Each outlet of a pool robot needs a piece that seats its flap and joins the nozzle to the pump's duct. Heights are from the pool floor; depth is from the nozzle's mouth, in mm.

The nozzle is ASA. Its bore is a trapezoid between heights 89 and 129, 77 wide below and 44 above before its corners are rounded to 4.5, and ends at depth 26, where the nozzle's wall is 2 thick and its underside lies at height 86.7. A 3.4 channel in each side, at height 124, holds the flap's 3 mm pins, whose axis lies at depth 3.3, and is open to the rear; the pins must not come out. The shut flap's back is at depth 4.8, and its edge lies 1.2 inside the bore. Its top edge swings inward as it opens.

The duct's end leans: it stands at depth 29.2 at the foot and 31.2 at the top. A collar over its top and sides reaches back to depth 33.4 at the foot and 33 at the top; it is 72 wide up to height 95 and narrows to 45 at height 129. The pump unit rises into place from below after your part is fitted, and a lip of its own, with its top at height 86.4, closes the joint's underside.

Flow is 8 m³/h at a few kPa, in chlorinated water. 200,000 a year.

The duct arrives from below, so the joint to it cannot be a closed socket. I make an eave that is open underneath: it covers the duct's top and sides with a gap of 0.3 to 0.4 mm and laps the collar by 4.2 mm at the foot and, as the duct's end leans, by 1.8 mm at the top. A little water leaks there, inside the robot, which a few kPa allows without a seal.

The front is a thin-walled tube that slides into the nozzle. Its end stands at depth 5, 0.2 mm behind the shut flap, and laps the flap's edge by about 0.9 mm at the sides and foot. Two ribs on its sides fill the pin channels and lock the hinge. The top is cut away where the flap's upper edge swings in.

A 2 mm flange lies on the nozzle's end and is welded to it, so the material is ASA, the same as the nozzle's. Ultrasonic welding doesn't melt a flat face reliably, so the flange's front has a pointed ridge, 0.4 mm high and 0.6 mm wide at its foot, along the middle of the nozzle's 2 mm wall. Only the two ribs interrupt it. It melts first, and the flange sinks onto the nozzle's end. The mould parts at this flange and needs no slides.

The part in CadQuery (millimetres):

```python
"""Outlet sleeve. The flap's seat, whose two ribs shut the flap's pins in. Its flange is welded to the nozzle's end, and its eave, open below, leads the duct in.
Drawn in place at the front outlet: z is the height from the pool floor, and depth runs toward +y from the nozzle's mouth at y = -157.5."""

import math
import cadquery as cq

THIN = 2
DRAFT = 1
SLOPE, PIN_SLOPE = math.tan(math.radians(DRAFT)), math.tan(math.radians(0.6))
NOZZLE = ((24.5, 132.5, 8), (43.5, 85.5, 8))
NOZZLE_Y = -157.5
NOZZLE_L = 26
NOZZLE_RIM = 3.5
FLAP_Y = -154.2
FLAP_Z = 124
FLAP_PIN_D = 3
FLAP_PIN_X = 26
SLEEVE_Y, EAVE_L = -152.5, 6  # where the tube's front end stands, and the eave's length behind the flange
DUCT_COLLAR = ((36, 95), (22.5, 129, 4))
LAP_GAP = 0.3
NOZZLE_UNDER_Z = 86.7
RIDGE_H, RIDGE_W, RIDGE_TIP = 0.4, 0.6, 0.1  # the welding ridge: height, and width at its foot and at its tip


def trapezoid(rows):
    (top_x, top_z, top_r), (low_x, low_z, low_r) = rows
    return [(-low_x, low_z, low_r), (low_x, low_z, low_r), (top_x, top_z, top_r), (-top_x, top_z, top_r)]


def rectangle(width, length, x=0, y=0):
    return [(x + u * width / 2, y + v * length / 2) for u, v in ((-1, -1), (1, -1), (1, 1), (-1, 1))]


def outline(corners, y, grow=0.0):
    """The wire at depth y round convex corners (x, z and perhaps a radius), which run anticlockwise, moved outward by grow."""
    points, bends = [cq.Vector(*c[:2]) for c in corners], []
    for k, p in enumerate(points):
        a, b = (p - points[k - 1]).normalized(), (points[(k + 1) % len(points)] - p).normalized()
        p = p + cq.Vector(a.y + b.y, -a.x - b.x) * (grow / (1 + a.dot(b)))
        if len(corners[k]) < 3:
            bends.append([p])
            continue
        radius, half = corners[k][2] + grow, math.acos(a.dot(b)) / 2
        reach = radius * math.tan(half)
        middle = p + (b - a).normalized() * (radius / math.cos(half) - radius)
        bends.append([p - a * reach, middle, p + b * reach])

    wire = cq.Workplane("XZ", origin=(0, y, 0)).moveTo(bends[-1][-1].x, bends[-1][-1].y)
    for bend in bends:
        wire = wire.lineTo(bend[0].x, bend[0].y)
        if len(bend) > 1:
            wire = wire.threePointArc(bend[1].toTuple(), bend[2].toTuple())
    return wire.close().val()


def along_y(corners, root, tip, grow=0.0, slope=SLOPE):
    """A drafted block over an outline, from root to tip along y; it narrows toward the tip."""
    wires = [outline(corners, root, grow), outline(corners, tip, grow - slope * abs(tip - root))]
    return cq.Workplane(obj=cq.Solid.makeLoft(wires, True))


def nozzle(grow, front=0.0, back=NOZZLE_L, slope=-0.7 * SLOPE):
    return along_y(trapezoid(NOZZLE), NOZZLE_Y + front, NOZZLE_Y + back, grow - slope * front, slope)


def pin_channel(y0, y1, grow=0.0):
    return along_y(rectangle(2 * FLAP_PIN_X + 0.6, FLAP_PIN_D + 0.4, 0, FLAP_Z), y0, y1, grow + PIN_SLOPE * (y0 - FLAP_Y), -PIN_SLOPE)


def flap_relief():
    """Where the flap's top edge goes as it opens."""
    low_z = FLAP_Z - 1.8
    return (
        cq.Workplane("XY", origin=(0, NOZZLE_Y, low_z))
        .box(2 * (FLAP_PIN_X - 1.8), SLEEVE_Y + 2.7 - NOZZLE_Y, 140 - low_z, centered=(True, False, False))
    )


def duct_collar(low):
    """The outline of the collar at a duct's end, from that height up."""
    half = [(DUCT_COLLAR[0][0] + SLOPE * (DUCT_COLLAR[0][1] - low), low), *DUCT_COLLAR]
    return half + [(-x, *rest) for x, *rest in half[::-1]]


def weld_ridge():
    """Runs along the middle of the nozzle's wall and melts in welding; drawn unmelted, with its root 0.1 inside the flange."""
    end, lean = NOZZLE_Y + NOZZLE_L, (RIDGE_W - RIDGE_TIP) / 2 / RIDGE_H
    middle, half = THIN / 2 - NOZZLE_RIM + 0.7 * SLOPE * NOZZLE_L, RIDGE_W / 2 + 0.1 * lean
    outer, inner = (along_y(trapezoid(NOZZLE), end + 0.1, end - RIDGE_H, middle + way * half, way * lean) for way in (1, -1))
    return outer.cut(inner)


start, back, outside = SLEEVE_Y - NOZZLE_Y, NOZZLE_Y + NOZZLE_L, LAP_GAP + THIN
result = (
    nozzle(-NOZZLE_RIM - 0.1, start)
    .union(pin_channel(SLEEVE_Y + 0.1, back, -0.1))
    .union(along_y(duct_collar(NOZZLE_UNDER_Z + outside), back, back + THIN + EAVE_L, outside))
    .union(weld_ridge())
    .cut(along_y(duct_collar(NOZZLE_UNDER_Z - 2), back + THIN + EAVE_L, back + THIN, LAP_GAP + EAVE_L * SLOPE))
    .cut(nozzle(-NOZZLE_RIM - 2.2, 0, NOZZLE_L + THIN + 1))
    .cut(flap_relief())
)
```
